A mobile robot of up to 90 kg feels obstacles behind it with a self-adhesive rubber switch strip, 250 mm long, 22 mm high and 30 mm deep. This part holds that strip under the rear edge of the 6 mm steel floor plate. Measured from the plate's underside, the strip's centre lies 13 mm down; its back stands 1 mm beyond the plate's edge. Two caster plates under the floor leave 212 mm between them. In that gap the floor plate has two M5 threads, 160 mm apart and 21 mm in from its rear edge. If someone rolls the robot into a wall at 0.5 m/s, the strip passes on about 600 N. Floors are mopped wet. We need 200 a year.

The strip needs an upright face below the plate, and the plate offers a flat underside, so a plain angle does the job. It is laser-cut from 2 mm steel, folded once and powder coated against mop water.

The upright leg is 22 mm high and gives the adhesive about 18 mm of flat below the bend. The length is 208 mm, which leaves 2 mm to each caster plate; the strip overhangs by 21 mm at each end.

With 600 N at 13 mm below the plate, the bend carries 7.8 N m. Spread over 208 × 2 mm, that is 56 MPa, well under the steel's 235 MPa. The foot reaches 34 mm inward, and two 5.5 mm holes, 160 mm apart and 22 mm from the strip's back, take M5 screws from below. Only these two hold the foot, so the moment gathers there, 3.9 N m at each. It spreads over the 9.5 mm screw head, about 22 mm toward the middle and the 19 mm that are left to the rail's end, which less the hole is 45 mm of width. That makes about 130 MPa, the highest stress in the part and still only a little over half of the steel's 235 MPa.

The model, in build123d:

```python
"""Bumper rail."""

from build123d import *

FLOOR_Z = 90
EDGE_H = 22
EDGE_Z = 77
RAIL_L, RAIL_T, RAIL_Y, RAIL_FOOT, RAIL_SCREW_X, RAIL_SCREW_Y = 208, 2, 308, 34, 80, 286
CLEAR = {3: 3.4, 4: 4.5, 5: 5.5, 6: 6.6, 8: 9}
Z = Vector(0, 0, 1)
STANDING = (Align.CENTER, Align.CENTER, Align.MIN)
CUT = Mode.SUBTRACT


def pair(x, y=0):
    return [(-x, y), (x, y)]


def rounds(d, z0, z1, at=((0, 0),), plane=Plane.XY, mode=Mode.ADD):
    with Locations(*[plane.location * Pos(x, y, z0) for x, y in at]):
        Cylinder(d / 2, z1 - z0, align=STANDING, mode=mode)


def holes(d, z0, z1, at=((0, 0),), plane=Plane.XY):
    rounds(d, z0, z1, at, plane, CUT)


def bent(plane, path, t, r):
    """The section of a bent sheet: path is one face with sharp corners, the metal lies to its left, and r is the inside radius."""
    face = [Vector(p) for p in path]
    lefts = [Z.cross(b - a).normalized() for a, b in zip(face, face[1:])]
    back = [p + (m + n) * (t / (1 + m.dot(n))) for p, m, n in zip(face, lefts[:1] + lefts, lefts + lefts[-1:])]
    with BuildSketch(plane, mode=Mode.PRIVATE) as section:
        Polygon(*face, *reversed(back), align=None)
        for p, q, m, n in zip(face[1:], back[1:], lefts, lefts[1:]):
            outer, inner = (p, q) if m.cross(n).Z > 0 else (q, p)
            fillet(section.vertices().sort_by_distance(outer)[0], r + t)
            fillet(section.vertices().sort_by_distance(inner)[0], r)
    return section.sketch


with BuildPart() as part:
    extrude(bent(Plane.YZ, [(0, EDGE_Z - EDGE_H / 2 + 2 - FLOOR_Z), (0, 0), (-RAIL_FOOT, 0)], RAIL_T, RAIL_T), RAIL_L / 2, both=True)
    holes(CLEAR[5], -RAIL_T, 0, pair(RAIL_SCREW_X, RAIL_SCREW_Y - RAIL_Y))

result = part.part
```
